- Purpose: carry a scanning lidar above the electronics of a mobile robot.
- Coordinates: x forward and y left from the middle of the drive axle, z from the floor.
- Support: four M4 threads at x = 59 and 73, y = ±52, seats at z = 188. There is no support further forward, where a loudspeaker stands up to z = 140.
- Lidar: 60 mm square base, centred at x = 166, with M3 threads 24 mm either side of its middle in x and y, screwed from below. Its base belongs at z = 191.
- Load: 2.2 N, the lidar with its trim ring.
- The lidar sees 25 m, so its own weight may tilt it by no more than 0.2 degrees.
- Dry interior; 3,000 a year.

Seats and lidar base are 3 mm apart in height, so a flat 3 mm plate fills the step exactly. It is laser-cut from aluminium 5052-H32 and tumbled.

The lidar's middle lies 93 mm forward of the plate's front screws. The plate is 124 mm wide there, less an opening of 24 x 32 mm, which leaves 92 mm and a second moment of 207 mm⁴. The weight tilts the end by 2.2 × 93² / (2 × 70,000 × 207) = 0.0007 rad, or 0.04 degrees, against the 0.2 allowed.

Toward the lidar the outline narrows to 80 mm, which still surrounds its 60 mm base. The holes are plain clearance holes, 4.5 mm for the seats and 3.4 mm for the lidar.

The model, in CadQuery:

```python
"""Lidar stand. x and y are the robot's; z = 0 is the plate's underside, which lies on the seats 188 above the floor."""

import cadquery as cq

CLEAR = {3: 3.4, 4: 4.5, 5: 5.5, 6: 6.6, 10: 10.5}  # clearance holes by thread size
LIDAR_X = 166
LIDAR_SCREWS = [(x, y) for x in (-24, 24) for y in (-24, 24)]
STAND_T = 3
STAND_SCREWS = [(x, y) for x in (59, 73) for y in (-52, 52)]

left = [(LIDAR_X + 36, 40), (LIDAR_X - 20, 62), (50, 62)]

window = (
    cq.Workplane("XY")
    .center(108, 0)
    .rect(24, 32)
    .extrude(STAND_T)
    .edges("|Z")
    .fillet(6)
)

stand = (
    cq.Workplane("XY")
    .polyline(left + [(x, -y) for x, y in left[::-1]])
    .close()
    .extrude(STAND_T)
    .edges("|Z and (not (<X or >X))")
    .fillet(10)
    .edges("|Z and (<X or >X)")
    .fillet(6)
    .faces(">Z")
    .workplane(origin=(0, 0, 0))
    .pushPoints(STAND_SCREWS)
    .hole(CLEAR[4])
    .pushPoints([(LIDAR_X + x, y) for x, y in LIDAR_SCREWS])
    .hole(CLEAR[3])
    .cut(window)
)

result = stand
```
